A breaker pole opens and closes its 20 A circuit with this lever, 10,000 times, at 40 °C; three poles make 300,000 levers a year. Positions are from the axis of the crossbar that carries it, at the moment the contacts touch: it turns on a 3 mm pin 1.5 mm above the axis, in a slot 2.8 to 3 mm wide, and carries a contact of 5 × 6 mm under it, 35 mm toward the supply, with the joint at axis height. On the other side, at 9 mm and 4 mm above the axis, a spring 6.8 mm outside, of 0.9 mm wire, pushes up with 26 N when closed, and a flexible braid brings the current to the same place; in a 25 kA fault, magnetic force must throw the lever open by 27°, to its stop at 32° from its rest in the slot, before the crossbar moves.

Current and spring force both run the length of the lever, and a fault has to move it quickly. I therefore want good conduction with little mass far from the pin.

It is blanked from 2.5 mm copper, which leaves about 0.3 mm of play where the slot is narrowest. The blade is about 10 mm high round the pin and tapers to 4.2 mm toward the contact. The smallest section in the current's path is the tail, 4 × 2.5 mm, so the density is 20/10 = 2 A/mm².

The spring gives 26 × 9/35 = 6.7 N at the contact. It bends the tail most, where that meets the wider part round the pin, with about 26 × 4/6.7 = 16 MPa, which soft copper bears easily.

A tang under the tail, 2.8 mm wide and 2.5 mm long, stands inside the spring and keeps it in place. The pin's hole is reamed 0.02 mm under size. The pin is pressed in and turns in the crossbar, so the copper doesn't wear. The lever is silver plated.

CAD program (OpenSCAD, mm):

```openscad
// Moving arm. About the crossbar's axis; the contact spring lifts its tail.

$fn = 96;

ARM_PIN = [0, 1.5];
TAIL_SEAT = [-9, 4];
REACH = 35;
ARM_H = 4.2;
ARM_R = 2.3;
TAIL_END = -13.5;
TIP = [5, 6, 1.5];
LEVER_T = 2.5;
KNEE_D = 3;
TIGHT = 0.02;

function turned(point, angle, shift = [0, 0]) =
    let (c = cos(angle), s = sin(angle))
    [shift[0] + point[0] * c - point[1] * s, shift[1] + point[0] * s + point[1] * c];

ARM_END = REACH + TIP[1] / 2;

function unit(v) = v / norm(v);

// Points of the arc that rounds corner p, between its neighbours a and b.
function fillet(a, p, b, r) =
    let (
        u = unit(a - p),
        w = unit(b - p),
        half = acos(u * w) / 2,
        centre = p + unit(u + w) * r / sin(half),
        start = p + u * r / tan(half) - centre,
        sweep = sign(cross(-u, w)) * (180 - 2 * half),
        steps = ceil($fn * abs(sweep) / 360)
    )
    [for (i = [0 : steps]) turned(start, sweep * i / steps, centre)];

// A polygon of [u, v, radius] corners.
module outline(corners) {
    n = len(corners);
    xy = [for (c = corners) [c[0], c[1]]];
    polygon([
        for (i = [0 : n - 1])
            each fillet(xy[(i + n - 1) % n], xy[i], xy[(i + 1) % n], corners[i][2])
    ]);
}

// Corners of a tang that stands in a coil spring.
function tang(seat, way) = [
    for (c = [[0, -1.4, 0.3], [2.5, -1.4, 1.25], [2.5, 1.4, 1.25], [0, 1.4, 0.3]])
        let (p = turned([c[0], c[1]], way, seat))
        [p[0], p[1], c[2]]
];

low = TAIL_SEAT[1];

rotate([90, 0, 90])
    linear_extrude(height = LEVER_T, center = true)
        difference() {
            outline(concat(
                [
                    [ARM_END, 0, 0.6],
                    [ARM_END, ARM_H, ARM_R],
                    [22, ARM_H, 10],
                    [-4, low + 4, 10],
                    [TAIL_END, low + 4, 1],
                    [TAIL_END, low, 1]
                ],
                tang(TAIL_SEAT, -90),
                [
                    [-4.3, low, 1],
                    [-4.3, -2.6, 3.8],
                    [2.5, -2.6, 4],
                    [6, 0, 3]
                ]
            ));
            translate(ARM_PIN)
                circle(d = KNEE_D - TIGHT);
        }
```
